Six AA cells lie side by side under a plastic tray and must be joined in series. This part joins one cell's plus to the next cell's minus. The datum is the tray's top face, midway between the two cells; x runs across them and y along them.

- The cells' axes lie at x = -7.4 and +7.4 mm, 8.7 mm below the datum. All face the same way, with their ends at y = -25.15 and +25.15 mm.
- The plus to be reached is at x = -7.4, y = +25.15; the minus is at x = +7.4, y = -25.15.
- Pegs of 2.0 mm stand on the tray at (-7.4, 22) and (7.4, -22).
- At each end a slot 5.4 mm wide passes through the tray, from 24.75 to 26.96 mm out.
- A plastic bar lies over each row of pegs, from 19.5 to 24.5 mm out, and clamps the link to the tray.
- Under the tray a rib behind each leaf, 26.71 mm out, stops the leaf when a cell is pushed in.
- Cells are pushed in from below, and contact must stay firm when the car is knocked.
- Current is up to 0.8 A.
- Fifteen are needed a year, without press tools.

Since all cells face the same way, the link has to cross from one end of the tray to the other. It is a flat Z, 5 mm wide at its ends and 4.7 mm across the slant, with a spring leaf bent down at each end. One strip does both jobs, so there is no joint to solder.

Phosphor bronze of 0.3 mm carries the current and springs well. Along about 75 mm it has some 6 milliohms, so 0.8 A loses 5 mV. Nickel plating keeps the contact faces clean.

Each leaf touches its cell on the axis, 8.7 mm below the tray. Below that, a 2 mm tip flares outward and guides the cell in from underneath. The bends have an inside radius of 0.9 mm, three times the thickness, to avoid cracks.

On its cell a leaf leans 6°. Bent to just that lean, it would overlap the cell by only 0.03 mm and press with about 0.1 N, less than the cell's weight, and a knock would break the contact. So each leaf is bent 5.5° further in at its top bend and leans 11.5° while it stands free. The cell springs it back by about 0.85 mm, and it presses with about 3 N, 13 times the cell's weight of 0.23 N. When the link is put on the tray, the flared tips lead the leaves into the slots, whose inner edges spring them out by about 0.5 mm on the way. Each cell goes in minus end first, pushed against that leaf, so that its plus clears the other tip.

Holes of 2.2 mm drop over the pegs. The outline is cut by laser and bent on a brake, so the part needs no press tool of its own.

The model, in FreeCAD:

```python
"""Cell link."""

import math

import FreeCAD as App
import Part
from FreeCAD import Vector

PLAY = 0.2  # where a piece only locates another
STRIP = 0.3  # contact strip
PEG_D = 2


def polar(radius, angle, start=(0, 0)):
    return start[0] + radius * math.cos(math.radians(angle)), start[1] + radius * math.sin(math.radians(angle))


CONTROLLER_SEAM = 18
CELL_L = 50.3
CELL_PITCH = 14.8
CELL_Z = 10.4
TRAY_TOP = CONTROLLER_SEAM + 1.1
LINK_W = 5
LINK_KNEE = 19
CONTACT_PEG_Y = 22
PEG_HOLE = PEG_D + PLAY
LINK_PEGS = [(-way * CELL_PITCH / 2, way * CONTACT_PEG_Y) for way in (-1, 1)]
LEAF_LEAN = 6
LEAF_FLARE = 30
LEAF_TIP = 2
LEAF_RADIUS = 3 * STRIP
LEAF_SET = 5.5  # degrees that the cell bends a leaf back, to its lean


def strip_side(path, offset):
    """The points of one side of a strip, as (start, [(arc start, arc middle, arc end), ...], end)."""
    points = [Vector(0, y, z) for y, z in path]
    ways = [(b - a).normalize() for a, b in zip(points, points[1:])]
    normals = [Vector(1, 0, 0).cross(way) for way in ways]
    bends = []
    for i, corner in enumerate(points[1:-1]):
        before, after = normals[i], normals[i + 1]
        turn = math.copysign(1, ways[i + 1].dot(before))
        middle = (before + after).normalize()
        radius = LEAF_RADIUS + STRIP / 2
        centre = corner + middle * (turn * radius / math.cos(before.getAngle(after) / 2))
        reach = turn * radius - offset
        bends.append((centre - before * reach, centre - middle * reach, centre - after * reach))
    return points[0] + normals[0] * offset, bends, points[-1] + normals[-1] * offset


def side_edges(start, bends, end):
    """The lines and arcs along one side of a strip, from start to end."""
    edges = []
    last = start
    for bend in bends:
        edges.append(Part.LineSegment(last, bend[0]).toShape())
        edges.append(Part.Arc(*bend).toShape())
        last = bend[2]
    edges.append(Part.LineSegment(last, end).toShape())
    return edges


def strip_section(path):
    """The section of a strip along its centre line."""
    start, bends, end = strip_side(path, -STRIP / 2)
    far_start, far_bends, far_end = strip_side(path, STRIP / 2)
    edges = side_edges(start, bends, end)
    edges.append(Part.LineSegment(end, far_end).toShape())
    edges += side_edges(far_end, [bend[::-1] for bend in far_bends[::-1]], far_start)
    edges.append(Part.LineSegment(far_start, start).toShape())
    return Part.Face(Part.Wire(edges))


LEAF_KNEE = (CELL_L / 2 + STRIP / 2 - 0.05, CELL_Z - TRAY_TOP)
LEAF_TOP = (LEAF_KNEE[0] + (STRIP / 2 - LEAF_KNEE[1]) * math.tan(math.radians(LEAF_LEAN)), STRIP / 2)
FREE_KNEE = polar(math.dist(LEAF_TOP, LEAF_KNEE), -90 - LEAF_LEAN - LEAF_SET, LEAF_TOP)
LEAF = [LEAF_TOP, FREE_KNEE, polar(LEAF_TIP, LEAF_FLARE - LEAF_LEAN - LEAF_SET - 90, FREE_KNEE)]  # as it stands free, without a cell


def link_outline(end):
    """The link from above, as far as y = end: it crosses from one cell's plus to the next one's minus."""
    left = [(-CELL_PITCH / 2, end), (-CELL_PITCH / 2, LINK_KNEE), (CELL_PITCH / 2, -LINK_KNEE), (CELL_PITCH / 2, -end)]
    return [(x - LINK_W / 2, y) for x, y in left] + [(x + LINK_W / 2, y) for x, y in left[::-1]]


def make_cell_link():
    points = [Vector(x, y, 0) for x, y in link_outline(CONTACT_PEG_Y)]
    link = Part.Face(Part.makePolygon(points + points[:1])).extrude(Vector(0, 0, STRIP))
    leaves = []
    for way in (-1, 1):
        middle = -way * CELL_PITCH / 2
        section = strip_section([(way * y, z) for y, z in [(CONTACT_PEG_Y, STRIP / 2), *LEAF]])
        section.translate(Vector(middle - LINK_W / 2, 0, 0))
        leaves.append(section.extrude(Vector(LINK_W, 0, 0)))
    link = link.multiFuse(leaves).removeSplitter()
    for x, y in LINK_PEGS:
        link = link.cut(Part.makeCylinder(PEG_HOLE / 2, STRIP, Vector(x, y, 0)))
    return link


result = make_cell_link()
Part.show(result)
```
